Each drive wheel of a small floor robot hangs on a swinging arm. This part is that arm's body: it holds motor and gears, and pivots about the motor's axis.

Datum: the motor's axis and its front face; heights run from that face into the gears.
- Motor: can 24.4 x 30.8, boss 6.2, two M3 holes 17 apart.
- Gear axes in line at 10.5, 23, 38.6 and 54.2. The gears run between heights 3.5 and 12.5; the largest radius is 12.4, at 38.6.
- The first three turn on 2 x 14 pins that start at height 1.25. The last has a bush 8 x 4, from -2 to 2; its gear's sleeve ends just above, at 2.2.
- A cover closes it at height 14.5.
- Pivot seat: 28.4 bore in a wall that begins at -19. The outer pivot is an 8 mm stub on the cover, in an 8.3 bore in a wall that begins at 20.
- A roof lies 19 above the axis. Over the last gear axis a stop reaches down from it to 15.2, where it meets the case and takes the wheel load.
- The hub's recess, radius 11.4, begins at -1; hair must stay out.
- Wheel load 14 N, peak torque 0.45 N m.
- 120,000 a year, the same part left and right.

The same part must serve both sides, so everything is symmetrical about the line of gear axes. That also needs only one mould. PC-ABS in a V0 grade suits a housing round a motor.

The case is an open tub with ends of 15.2 mm radius and walls of about 2 mm, which leaves 0.75 mm beside the largest gear. Four screw bosses for the cover reach 18.2 mm from the axis, inside the 19 mm roof.

A sleeve 22 mm long surrounds the motor. Its end steps down to a 28 mm journal, 3.5 mm long, so the motor's own housing is the inner pivot. The cover's stub is the outer one, and no separate shaft is needed. A shoulder keeps it 0.3 mm off the wall.

The pins stand in blind seats, and the cover can trap them. The bush slides into an 8.06 mm bore against a floor. Round it, a ring of 10.4 mm radius reaches 3 mm into the hub's recess, so hair meets a bend before it meets the axle.

The bush has a sliding fit because a press of 0.09 mm, in a 7.91 mm bore, would stretch the plastic round it by 1.1%. PC-ABS stands about 0.5% for long, and less when wet with the bush's oil, so the boss would be likely to crack. The floor and the gear's sleeve hold the bush endways without a press. It has little cause to turn in its seat, as the axle slips more easily in the oiled bore, at half the radius.

CAD program (build123d, mm):

```python
"""Gear case."""

import math
from build123d import *

WALL = 2
DRAFT = 0.6
LEAN = math.tan(math.radians(DRAFT))
SIDES = (1, -1)  # the two sides of the line of gear axes
CUT = Mode.SUBTRACT
RIM_BLEND = 1.5
WHEEL_TRAIN = [(0.5, 12, 30, 0.3), (0.5, 12, 38, 0.3), (0.6, 12, 40, 0.3), (0.6, 16, 36, 0)]  # 59.4 to 1
BRUSH_TRAIN = [(0.5, 12, 42, 0.3), (0.5, 12, 42, 0.3), (0.5, 12, 40, 0.3)]  # 40.8 to 1
ROLLER_TRAIN = [(0.6, 12, 40, 0.3), (0.6, 14, 36, 0.2), (0.6, 36, 28, -0.2)]  # 6.67 to 1, with an idler
WHEEL_AXES, BRUSH_AXES, ROLLER_AXES = ([sum(m * (a + b) / 2 for m, a, b, _ in train[:k]) for k in range(len(train) + 1)] for train in (WHEEL_TRAIN, BRUSH_TRAIN, ROLLER_TRAIN))
CASE_H = 14.5
GEAR_LOW = 3.5
PIN_Z = 1.25
PIN_SEAT = 2.02
AXLE_D = 4
BUSH_D = 8
BUSH_ZS = (-2, 12.7)
MOTORS = {"wheel": (24.4, 30.8, 2, 8, 6.2, 3, 17), "brush": (24.4, 18.4, 2, 8, 6.2, 2, 17), "roller": (27.7, 37.8, 2.3, 12, 10, 2.5, 16)}  # can, length, shaft, its length, boss, thread, holes apart
CASE_X = 121.5
ARM_R = 15.2
ARM_EARS = [(x, s * 15.8) for x in (14, 44) for s in SIDES]
WELL = (102.5, 141.5, -56, 50.5)
JOURNAL_R = 14
PILOT = {2.2: 1.8, 2.9: 2.4}


def peg(x, y, z0, z1, d, draft=DRAFT):
    """Round, d across at z0, and narrowing toward z1 by the draft."""
    h, plane = abs(z1 - z0), Plane((x, y, z0), x_dir=(1, 0, 0), z_dir=(0, 0, math.copysign(1, z1 - z0)))
    return Solid.make_cone(d / 2, d / 2 - h * math.tan(math.radians(draft)), h, plane) if draft else Solid.make_cylinder(d / 2, h, plane)


def drafted(outline, z0, z1, draft):
    """outline(inset) is the section; it is at size at z0 and narrows toward z1."""
    if not draft:
        return Solid.extrude(Face(outline(0)).moved(Pos(0, 0, z0)), (0, 0, z1 - z0))
    inset = abs(z1 - z0) * math.tan(math.radians(draft))
    return Solid.make_loft([outline(0).moved(Pos(0, 0, z0)), outline(inset).moved(Pos(0, 0, z1))], ruled=True)


def oval(length, r0, r1, z0, z1, draft=DRAFT):
    """Round the circles r0 at the origin and r1 at x = length."""
    sine = (r0 - r1) / length
    cosine = math.sqrt(1 - sine * sine)

    def outline(g):
        a, b = [[(x + (r - g) * sine, s * (r - g) * cosine) for s in SIDES] for x, r in ((0, r0), (length, r1))]
        return Wire([Edge.make_three_point_arc(a[0], (g - r0, 0), a[1]), Edge.make_line(a[1], b[1]), Edge.make_three_point_arc(b[1], (length + r1 - g, 0), b[0]), Edge.make_line(b[0], a[0])])
    return drafted(outline, z0, z1, draft)


def turned(profile, blended=()):
    """A profile of (r, z) revolved about z, with some of its corners blended."""
    with BuildPart() as body:
        with BuildSketch(Plane.YZ) as section:
            Polygon(*profile, align=None)
            for corner in blended:
                fillet(section.vertices().sort_by_distance(corner)[0], RIM_BLEND)
        revolve(axis=Axis.Z)
    return body.part.solid()


def pilot(x, y, mouth, floor, screw):
    """A cored hole for a thread-forming screw, with a lead-in."""
    r, inward = PILOT[screw] / 2, math.copysign(0.3, floor - mouth)
    return turned([(0, mouth), (r + 0.3, mouth), (r, mouth + inward), (r - abs(floor - mouth) * LEAN, floor), (0, floor)]).moved(Pos(x, y))


def gear_tub(length, r0, r1, ears, posts):
    """An open case; posts: (x, top) for each pin."""
    with BuildPart() as tub:
        add(oval(length, r0, r1, 0, CASE_H))
        add([peg(x, y, 0, CASE_H, 4.8) for x, y in ears])
        add(oval(length, r0 - WALL + 0.1, r1 - WALL + 0.1, CASE_H, WALL), mode=CUT)
        add([peg(x, 0, WALL - 1, top, 4.4) for x, top in posts])
        add([*(pilot(x, y, CASE_H, WALL, 2.2) for x, y in ears), *(peg(x, 0, PIN_Z, top, PIN_SEAT, 0) for x, top in posts)], mode=CUT)
    return tub.part


def motor_holes(motor, z0, z1):
    *_, boss, thread, apart = MOTORS[motor]
    return [peg(0, 0, z0, z1, boss + 0.1, 0), *(peg(0, s * apart / 2, z0, z1, thread + 0.3, 0) for s in SIDES)]


def bush_seat(x, mouth, floor):
    """The boss for a 4 x 8 x 4 sintered bush, and its bore; the bush slides in to the floor, and the gear's sleeve keeps it there."""
    out = math.copysign(1, floor - mouth)
    seat = turned([(0, mouth), (BUSH_D / 2 + 0.25, mouth), (BUSH_D / 2 + 0.03, mouth + out * 1.05), (BUSH_D / 2 + 0.03, floor), (0, floor)])
    return peg(x, 0, mouth, floor + out, BUSH_D + 4), seat.moved(Pos(x, 0))


length, shoulder = WHEEL_AXES[-1], WELL[0] + 0.3 - CASE_X
boss, seat = bush_seat(length, WALL, BUSH_ZS[0])
can = MOTORS["wheel"][0] / 2 + 0.15
with BuildPart() as case:
    add(gear_tub(length, ARM_R, ARM_R, ARM_EARS, [(x, GEAR_LOW - 0.2) for x in WHEEL_AXES[1:-1]]))
    add(turned([(can, 0), (ARM_R - 0.2, 0), (ARM_R - 0.4, shoulder), (JOURNAL_R + 0.05, shoulder), (JOURNAL_R, shoulder - 3.5), (can + 0.25, shoulder - 3.5)]))  # the motor's sleeve is the inner pivot
    add([boss, turned([(9, 0), (10.4, 0), (10.3, -4), (9.1, -4)]).moved(Pos(length, 0))])  # the ring runs in the hub and keeps hair out
    add([seat, peg(length, 0, -5, 0, AXLE_D + 0.6, 0), *motor_holes("wheel", -1, WALL + 1)], mode=CUT)

result = case.part
```
